In a bait boat, wet bait falls from a removable cover into a fixed trunk. The joint between them must keep bait and water out of the hull, where the electronics are.

- Both parts have the same opening, 120 x 252 mm, with a curved front of 96 mm radius and 6 mm rear corners.
- Below: the trunk's flat top, 139 x 269 mm, centred on the opening.
- Above: the cover's ledge, 5 mm over the trunk when the cover is screwed down. It is flat for only 3.5 mm out from the opening, then rounds upward with a radius of 4.8 mm.
- The cover comes straight up for service and must not stick.
- The cover's screws are far away, so the joint must close with little force.
- Needed: 300 a year.

The gap is 5 mm, and the cover's screws are too far away to press hard, so the seal has to be soft and thick. I choose closed-cell foam, 8 mm thick when free. It is squeezed 3 mm, or 38 %, which leaves room for formed parts that do not lie quite flat.

The ring is 8 mm wide. The ledge above is flat for less than half of that, but the foam follows the curve: with 3 mm of squeeze it keeps touching until the ledge has risen 3 mm, almost at the ring's outer edge. A thin, hard gasket would seal on the 3.5 mm flat alone.

The inner edge follows the opening, so no step catches bait. The outer edge comes to 136 x 268 mm and stays on the trunk's flat top. The shape is a plain outline of constant thickness, so it is die-cut from sheet. It is stuck to the trunk only, and the cover lifts off freely.

The model, in build123d:

```python
"""Trunk gasket, at its free thickness. It stands on z = 0, its curved front points to -y, and the opening's centre is at y = 74."""

import math
from build123d import *

THROAT = (66, -58, 206, 12)
FRONT_ANGLE = 37
LEDGE = 10
TRUNK_GASKET = 8


def front_radius(plan):
    return plan[3] + (plan[0] - plan[3]) / math.sin(math.radians(FRONT_ANGLE))


def house_plan(plan, z=0, grow=0):
    """An outline from above: straight sides and back, and an arc for a front."""
    half, front, back, corner = plan[0] + grow, plan[1] - grow, plan[2] + grow, plan[3] + grow
    sin, cos = math.sin(math.radians(FRONT_ANGLE)), math.cos(math.radians(FRONT_ANGLE))
    radius = front_radius(plan) + grow
    bow, side = (radius * sin, front + radius * (1 - cos)), front + radius - (radius - corner) * cos
    with BuildSketch(Plane.XY.offset(z), mode=Mode.PRIVATE) as sketch:
        with BuildLine():
            Polyline((-half, side), (-half, back), (half, back), (half, side))
            TangentArc((half, side), bow, tangent=(0, -1))
            ThreePointArc(bow, (0, front), (-bow[0], bow[1]))
            TangentArc((-half, side), (-bow[0], bow[1]), tangent=(0, -1))
        make_face()
        fillet(sketch.vertices().group_by(Axis.Y)[-1], corner)
    return sketch.sketch.face()


outer, inner = house_plan(THROAT, 0, 4 - LEDGE + TRUNK_GASKET), house_plan(THROAT, 0, 4 - LEDGE)
with BuildPart() as gasket:
    with BuildSketch():
        add(outer)
        add(inner, mode=Mode.SUBTRACT)
    extrude(amount=TRUNK_GASKET)

result = gasket.part
```
